This part joins a crawler's drive shaft to its sprocket disc and must let the disc be changed when its teeth are worn. The shaft is 30 mm, with an 8 x 7 x 32 key, and has a 40 mm shoulder that serves as datum. The key lies from 3 to 35 mm outside it and the shaft ends at 38 mm, where an M10 bolt and a 40 mm washer hold everything on. The disc is 12 mm thick, its inner face is 17 mm from the shoulder, and it has a 52.3 mm bore and six 9 mm holes on a 76 mm circle. Torque peaks at 154 Nm in both directions, and the track pulls on the disc with up to 5.8 kN. Make 200 a year, for use in wet soil.

The key decides the material. At 154 Nm it pushes with 10.3 kN, and its straight 24 mm stand 3 mm into the hub, which makes 143 MPa on the keyway's flank. That suits C45. I turn it from bar, broach the keyway through, and zinc plate it.

The hub is 40 mm long, 2 mm more than the shaft, so the end washer presses on the hub and not on the shaft's end. The disc's mid-plane is then 23 mm from the shoulder, only 3 mm off the middle of the bore, and the track's pull hardly tips the hub.

A flange 96 mm across and 12 mm thick backs the disc and is tapped with six M8 holes. The 52 mm barrel beyond it centres the disc. Screws go in from outside, so a worn disc comes off with the hub still on its shaft.

CAD program (CadQuery, mm):

```python
"""Sprocket hub."""

import cadquery as cq

WIDTH = 850
TRACK_W = 180
TRACK_X = (WIDTH - TRACK_W) / 2
HULL_HALF = 228
DISC_T = 12
SHAFT_D = 30
COLLAR_END = 84
KEY_W = 8
HUB_KEYWAY = 18.3
HUB_L, HUB_D, HUB_FLANGE, HUB_FLANGE_T, SPROCKET_PCD = 40, 52, 96, 12, 76
SPROCKET_AT = TRACK_X - HULL_HALF - DISC_T / 2


def turned(*profile):
    """Revolves (diameter, z) corners about Z."""
    return cq.Workplane("XZ").polyline([(d / 2, z) for d, z in profile]).close().revolve(360, (0, 0, 0), (0, 1, 0))


HUB_FACE = SPROCKET_AT - COLLAR_END
HUB_OUTSIDE = [(HUB_D, 0), (HUB_D, HUB_FACE - HUB_FLANGE_T), (HUB_FLANGE, HUB_FACE - HUB_FLANGE_T), (HUB_FLANGE, HUB_FACE), (HUB_D, HUB_FACE),
               (HUB_D, HUB_L - 1), (HUB_D - 2, HUB_L)]

hub = turned((SHAFT_D + 1, 0), *HUB_OUTSIDE, (SHAFT_D, HUB_L), (SHAFT_D, 0.5))
keyway = cq.Workplane("XY").box(HUB_KEYWAY, KEY_W, HUB_L, centered=(False, True, False))
screws = (
    cq.Workplane("XY", origin=(0, 0, HUB_FACE))
    .polarArray(SPROCKET_PCD / 2, 30, 360, 6)
    .circle(8 / 2)  # M8
    .extrude(-HUB_FLANGE_T)
)

result = hub.cut(keyway).cut(screws)
```
